On a pool cleaner's suction pipe sits a hand nut that must not slide off when it is unscrewed. This collar keeps it on. Stations s run up the pipe axis, in mm.

- Pipe: radius 20.6, with a groove of radius 19.9 from s 241.1 to 243.6. The groove's upper wall slopes 35° from square.
- A loose washer lies below; its top may rise to s 240.3.
- Nut: it stands still while pipe and collar turn. Its top is at s 247.5, from radius 29.3 to 32.1. Its outside is an arc of radius 45 centred at radius -9.6, s 230.5, which the collar should continue.
- Another turning part begins at s 263.
- Load: the pipe assembly, about 0.4 kg, hangs on it when lifted by the nut.
- It pushes on by hand from above, and can be taken off for repair.
- Outdoors, chlorinated water; 50,000 a year.

The load is only about 4 N, so a snap fit is enough. The collar is one ASA injection moulding, which stands sunlight.

Twelve fingers, 1.5 mm thick and divided by slots 3 mm wide and 13 mm long, reach down to s 240.3. Their hooks spring out 0.65 mm to pass the pipe, then drop into the groove. As a flat strip, a finger would strain by about 1.3% (1.5 x 1.5 x 0.65 / 10.7²). But it is curved, and the edges of its inner face lie further from its neutral axis than 0.75 mm. With six fingers they would lie 2.1 mm from it: that makes 3.6% (3 x 2.1 x 0.65 / 10.7²), where ASA bears about 2% in a snap fit. With twelve and the same slots, the distance is 1.0 mm, and the strain 1.7% (3 x 1.0 x 0.65 / 10.7²). The hook's upper face slopes 35° like the groove, so it can be levered off. Two notches, 5 mm wide, give a blade a hold for that. They are cut up from the collar's foot, 2 mm high and 3 mm deep, so that the blade works between nut and collar. In notches that open upward, with wall left below them, it would find nothing to lift.

The outside continues the nut's arc up to s 261, clear of the part above. A 0.4 mm seam separates the collar from the nut, because one turns and the other doesn't. The dome also has eight scallops.

CAD program (build123d, mm):

```python
"""Lock collar. It closes the nut's dome. Its fingers snap into a groove of the outer pipe and keep the hand nut on it; it is prised off at the two notches in its foot."""

import math
from build123d import *

DRAFT = 1.0
CORE_DRAFT = 0.5
SHUT_OFF = 5  # of faces on which one half of a mould closes on the other
NUT_R, NUT_TOP, DOME_S, DOME_R = 35.4, 247.5, 230.5, 45  # nut and lock collar share one dome
NUT_HUB_TOP = 238
FLUTES = 8
CAP_TOP, CAP_SEAM = 261, 0.4
SCALLOP_R, SCALLOP_FLOOR, SCALLOP_LEAN = 9, (24.3, 257.5), 36
CAP_NOTCHES, CAP_NOTCH_W, CAP_NOTCH_R, CAP_NOTCH_H = 2, 5, 28.5, 2
CAP_FINGERS, CAP_FINGER_T, CAP_SLOT, CAP_SLOT_L = 12, 1.5, 3, 13
JOURNAL_R = 20.6
WASHER_T = 2
END_FLOAT = 0.3
HOOK_S, HOOK_L, HOOK_DEPTH = NUT_HUB_TOP + WASHER_T + END_FLOAT, 3.3, 0.7


def lean(depth, angle=CORE_DRAFT):
    return depth * math.tan(math.radians(angle))


def dome(s):
    """The point (r, s) on the outside of hand nut and lock collar."""
    return NUT_R - DOME_R + math.sqrt(DOME_R ** 2 - (s - DOME_S) ** 2), s


def scallops(radius, floor, angle):
    """Round-ended hollows for the fingers. Their floor passes through (r, s), and leans in from there toward the top."""
    with BuildPart() as hollow:
        with BuildSketch(Plane.XZ):
            with BuildLine():
                side = Line((radius, 1.5 * radius), (radius, 0))
                end = JernArc(side @ 1, side % 1, radius, -70)
                Polyline(end @ 1, (0, (end @ 1).Y), (0, 1.5 * radius), side @ 0)
            make_face()
        revolve(axis=Axis.Z)
    place = Pos(floor[0], 0, floor[1]) * Rot(0, -angle, 0) * Pos(radius, 0, 0)
    return [Rot(0, 0, 360 * k / FLUTES) * place * hollow.part for k in range(FLUTES)]


def hook_profile(play=0.0):
    """The catch of the lock collar's fingers, and with play the upper wall of its groove in the pipe."""
    floor, top = JOURNAL_R - HOOK_DEPTH + 0.05 - play, HOOK_S + HOOK_L + play / 2
    return [(floor, top), (floor + HOOK_DEPTH, top + lean(HOOK_DEPTH, 35))]


def cap_hollow():
    """The lock collar's underside, from its fingers out to its foot."""
    finger, foot = JOURNAL_R + 0.2 + CAP_FINGER_T, NUT_TOP + CAP_SEAM
    return [(finger + 0.3, CAP_TOP - 7), (finger + 0.8, CAP_TOP - 6.5), (finger + 1.6, CAP_TOP - 6.5), (CAP_NOTCH_R - 1.6, foot + 2), (CAP_NOTCH_R - 0.8, foot)]


bore, foot, (crest, root) = JOURNAL_R + 0.2, NUT_TOP + CAP_SEAM, hook_profile()
with BuildPart() as collar:
    with BuildSketch(Plane.XZ):
        with BuildLine():
            Polyline(dome(CAP_TOP), (bore + lean(CAP_TOP - HOOK_S), CAP_TOP), (bore, root[1] + 0.1), root, crest, (crest[0] + 0.02, HOOK_S + 1.3), (bore, HOOK_S),
                     (bore + CAP_FINGER_T, HOOK_S), *cap_hollow(), (dome(foot + 1)[0] + 0.03, foot), dome(foot + 1))
            RadiusArc(dome(foot + 1), dome(CAP_TOP), -DOME_R)
        make_face()
    revolve(axis=Axis.Z)
    add(scallops(SCALLOP_R, SCALLOP_FLOOR, SCALLOP_LEAN), mode=Mode.SUBTRACT)
    with BuildSketch(Plane.XY.offset(HOOK_S)):
        with PolarLocations(bore, CAP_FINGERS):
            Rectangle(5, CAP_SLOT)
    extrude(amount=CAP_SLOT_L, taper=DRAFT, mode=Mode.SUBTRACT)
    # The notches open at the foot, so that a blade on the nut's top lifts the collar.
    with BuildSketch(Plane.XY.offset(foot)):
        with PolarLocations(CAP_NOTCH_R + 4, CAP_NOTCHES, start_angle=180 / FLUTES):
            RectangleRounded(8, CAP_NOTCH_W, 0.5)
    extrude(amount=CAP_NOTCH_H, taper=SHUT_OFF, mode=Mode.SUBTRACT)

result = collar.part
```
